- Catches the dead insects that fall from an insect killer's grid. It is drawn out to the front every week, emptied, brushed and rinsed.
- Datum: y from mid-depth, z from the tray's own underside.
- Ends: a separate moulded piece closes each end and carries the runners. Their inner faces are 338.6 apart. Each is held by two 2.9 × 9.5 tapping screws at y ±42, z 5, through a 1.6 wall, and has a flat tongue that lies on the tray's floor, at z 1.3 to 2.9, out to y ±38. Their outline is 94 × 12.
- Above: wire guards whose outer faces are 82 apart; their lowest wires are at z 33.6. Whatever falls between them must land inside.
- Load: its own weight and a few grams of insects, with a pull of up to 10 N at the front edge.
- One per unit, 100,000 a year.

Separate ends leave a plain trough of constant section, so the tray is an aluminium 6063-T6 extrusion, sawn to 338.6 mm. It is powder coated, since it is rinsed every week.

The trough is 11 mm high, 88 mm wide at the base and 93 mm at the top, which keeps it within the ends' outline. Inside, the mouth is about 90 mm wide, 4 mm beyond the guards on each side, so falling insects land in it. The sides lean outward.

The skin is 1.2 mm. Two screw ports, 2.3 mm across, run along the lower corners with 1.3 mm of wall, where the end pieces' screws enter. Each port opens inward through a 1.5 mm slit, so the die needs no closed core. The floor between the ports stays flat for the tongues. A gap of about 1.3 mm under each port is harder to brush out.

The model, in CadQuery:

```python
"""Tray."""

import cadquery as cq

PILOT = 2.3
SIDES = (-1, 1)
PORT_WALL = 1.3
PORT_SLIT = 1.5
TRAY_HALF = 169.3
TRAY_H = 11
TRAY_TOP = 46.5
TRAY_BASE = 44
TRAY_SKIN = 1.2
TRAY_PORT = (42, 5)


def tray_end():
    return cq.Workplane("YZ", origin=(-TRAY_HALF, 0, 0))


def tray_outline(inset=0):
    lean = (TRAY_TOP - TRAY_BASE) / TRAY_H
    low, high = TRAY_BASE + lean * inset - inset, TRAY_TOP - inset
    return (
        tray_end()
        .polyline([(low, inset), (high, TRAY_H), (-high, TRAY_H), (-low, inset)])
        .close()
        .extrude(2 * TRAY_HALF)
        .edges("|X and <Z")
        .fillet(2.5 - inset)
    )


ports = [(s * TRAY_PORT[0], TRAY_PORT[1]) for s in SIDES]
slits = [(s * (TRAY_PORT[0] - PILOT), TRAY_PORT[1]) for s in SIDES]

tray = tray_outline().cut(tray_outline(TRAY_SKIN)).edges("|X and >Z").fillet(0.4)

tray = (
    tray
    .union(tray_end().pushPoints(ports).circle(PILOT / 2 + PORT_WALL).extrude(2 * TRAY_HALF))
    .cut(tray_end().pushPoints(ports).circle(PILOT / 2).extrude(2 * TRAY_HALF))
    .cut(tray_end().pushPoints(slits).rect(2 * PILOT, PORT_SLIT).extrude(2 * TRAY_HALF))
)

result = tray
```
